This layer sits under the steel lid of a drive tray and backs the drive's board, so that pressure from below does not bend it. Sizes in mm, x from the tray's open end.

- Lid to board: 2.24.
- Double-sided drives: back parts 1.35 to 1.5 high, to be squeezed 10 to 30%.
- Bare boards: a removable layer 1.5 thick, cut clear of the screw head at every place, is added beneath; the pair needs about 10% squeeze.
- Flat underside of the lid: x 3.4 to 109.7, 21.3 wide. Two locating pips, 1.2 across, stand down at x 108.2, 8.6 either side of the centreline.
- One screw head, 5 across and 1.4 high, stands on the board at x 26, 38, 56, 76 or 106.
- Sliding legs work beyond x 106, 9.1 or more from the centreline.
- Dry, up to 70 °C; 50,000 a year.

Two cases set the thickness. Over back parts the gap is 0.89 to 0.74 mm, so 1.0 mm of soft sheet is squeezed 11 to 26%. With the extra 1.5 mm layer on a bare board, 2.5 mm fills 2.24 mm, which is 10%. A 1.5 mm sheet would be squeezed 41% or more over the parts.

I use filled silicone gap-filler, die-cut from stock sheet. It sticks to the lid by its own tack.

The screw head leaves 0.84 mm under the lid, so it dents the pad by only 0.16 mm. That needs no holes, and the piece stays a plain rectangle of 102 × 16 mm with 1 mm corners. It runs from x 5.5 to 107.5, just short of the pips, which show the assembler where it ends. At 16 mm wide it stays 1.1 mm clear of the sliding legs on each side.

CAD program (FreeCAD, mm):

```python
"""Cover pad; x = 0 is its front end, 5.5 mm from the tray's open end."""

import FreeCAD as App
import Part
from FreeCAD import Vector

PAD_W = 16
PAD_R = 1
COVER_PAD_L, COVER_PAD_T = 102, 1.0

pad = Part.makeBox(COVER_PAD_L, PAD_W, COVER_PAD_T, Vector(0, -PAD_W / 2, 0))
upright = [
    e for e in pad.Edges
    if abs(e.Vertexes[0].Z - e.Vertexes[1].Z) > COVER_PAD_T / 2
]
result = pad.makeFillet(PAD_R, upright)
Part.show(result)
```
